Please close the gap between the two wheels on each flank of a tracked pool robot, so that stones and fingers stay out of the track. Datum: midway between the axles, with z outward from the track's inner edge, mm.

Axles lie 100 to either side, and carry wheels with a radius of 71. The wheel covers have a radius of 69.5 and reach z 39. They take the weight when the robot lies on its side, so stay below them. The track's straight runs pass 71 above and below, out to z 35; teeth inside them are 3.2 high and end at z 31.7. Wheels and track must come off outward with the panel in place; the track is soft and may be lifted a little by hand.

The frame offers a pedestal, 32 long and 116 high, with its face at z 19 and a wall 2.8 thick. Two slots in it, 16.3 long and 3.4 high, are centred 46.4 above and below the datum.

It sees sun, pool water and the push of a hand. 120,000 a year.

The free space is a waisted plate, and I fill it to 0.7 mm from the track and to a radius of 71.6 round each wheel. The wheels can then pass it, and the track's teeth are lifted 2.5 mm over its edge. ASA keeps its colour in the sun, and its wall is 2.2 mm.

The face ends at z 37.5, 1.5 below the wheel covers. A raised border surrounds a field sunk by 3 mm; this step stiffens a thin plate, and scuffs land on the border.

Behind it, two upright ribs 70 mm long stand on the pedestal and take the push of a hand. Two hooks, 16 mm wide, go through the slots and catch behind the wall by 0.6 mm. Bending that far over 16 mm strains their 2.5 mm roots by about 1.5 × 2.5 × 0.6/16² = 0.9 %, which ASA bears. Small slides in the mould form the catches; all else draws straight.

CAD program (CadQuery, mm):

```python
"""Side panel."""

from math import radians, tan
import cadquery as cq

WALL = 2.8  # of the frame's pedestal, behind which the hooks catch
THIN = 2.2  # the panel's own wall
RIB = 1.8
DRAFT = 0.7
GATE_LAND = 1.5  # an upright band at the foot of a sloping edge, where a gate is cut off flush
FAR = 400
SIDES = (1, -1)
AXLE_Y = 100
TRACK_X = 141
TRACK_R = 71
PANEL_X, PANEL_HALF, PANEL_R = 178.5, (75, 70.3), TRACK_R + 0.6  # wheels and track come off past the side panel
PANEL_BEVEL, PANEL_BORDER, PANEL_SLOPE, PANEL_SINK = 1.5, (4, 10), 4, 3  # its raised border is narrow along the track and wide along the wheels, and slopes to a sunken field
PANEL_BACK = PANEL_X - TRACK_X - PANEL_SINK - THIN
PEDESTAL_X = 160
HOOK_Z = 48
HOOK_W = 16
HOOK_T = 1.6
HOOK_BITE = 0.7


def lean(depth, draft):
    """How far a drafted face moves over that depth."""
    return abs(depth) * tan(radians(draft))


def turned(*profile):
    return cq.Workplane("XZ").polyline(profile).close().revolve(360, (0, 0), (0, 1))


def pad(w, l, root, tip):
    """A block down along z: w x l at its root, drafted toward its tip."""
    plane = cq.Plane(origin=(0, 0, root), xDir=(1, 0, 0), normal=(0, 0, -1))
    return cq.Workplane(plane).rect(w, l).extrude(root - tip, taper=DRAFT)


def between_wheels(*levels, reach=PANEL_HALF[0]):
    """A waisted block between the wheels. Each level is its z, and how far it stands in from the side panel's edges along the track and along the wheels."""
    h, zs = PANEL_HALF[1], [z for z, _, _ in levels]
    half = [(h - inset, z) for z, inset, _ in levels]
    part = cq.Workplane("YZ").polyline(half + [(-y, z) for y, z in half[::-1]]).close().extrude(reach, both=True)
    wheel = turned((0, zs[0]), *[(PANEL_R + inset, z) for z, _, inset in levels], (0, zs[-1]))
    for s in SIDES:
        part = part.cut(wheel.translate((s * AXLE_Y, 0, 0)))
    return part


def panel_body(wall):
    """The side panel's border and sunken field, or the room that lies that far behind them."""
    face, shift = PANEL_X - TRACK_X - wall, wall / 3
    field = between_wheels((face - PANEL_SINK, *[b + PANEL_SLOPE - shift for b in PANEL_BORDER]), (face, *[b - shift for b in PANEL_BORDER]))
    land, edge = wall + lean(GATE_LAND, 1), PANEL_BEVEL + wall / 2
    return between_wheels(
        (PANEL_BACK, wall, wall),
        (PANEL_BACK + GATE_LAND, land, land),
        (face, edge, edge),
        reach=PANEL_HALF[0] - 3.5 * wall,
    ).cut(field)


rest, root = PEDESTAL_X - TRACK_X, PANEL_BACK + 1
panel = panel_body(0).cut(panel_body(THIN))

# ribs that stand on the frame
for s in SIDES:
    panel = panel.union(pad(RIB - 0.3, 70, root, rest).translate((s * 12, 0, 0)))

# hooks
barb, catch = HOOK_Z + HOOK_BITE, rest - WALL - 0.1
hook = (
    cq.Workplane("YZ")
    .polyline([
        (barb + 0.2, root),
        (barb, rest + 0.3),
        (HOOK_Z, rest + 0.3),
        (HOOK_Z, catch),
        (barb, catch),
        (barb, catch - 0.6),
        (HOOK_Z - 0.4, catch - 3.5),
        (HOOK_Z - HOOK_T + 0.25, catch - 3.5),
        (HOOK_Z - HOOK_T, root),
    ])
    .close()
    .extrude(HOOK_W, both=True)
    .intersect(pad(HOOK_W, FAR, root, 0))
)
panel = panel.union(hook).union(hook.mirror("XZ"))

result = panel
```
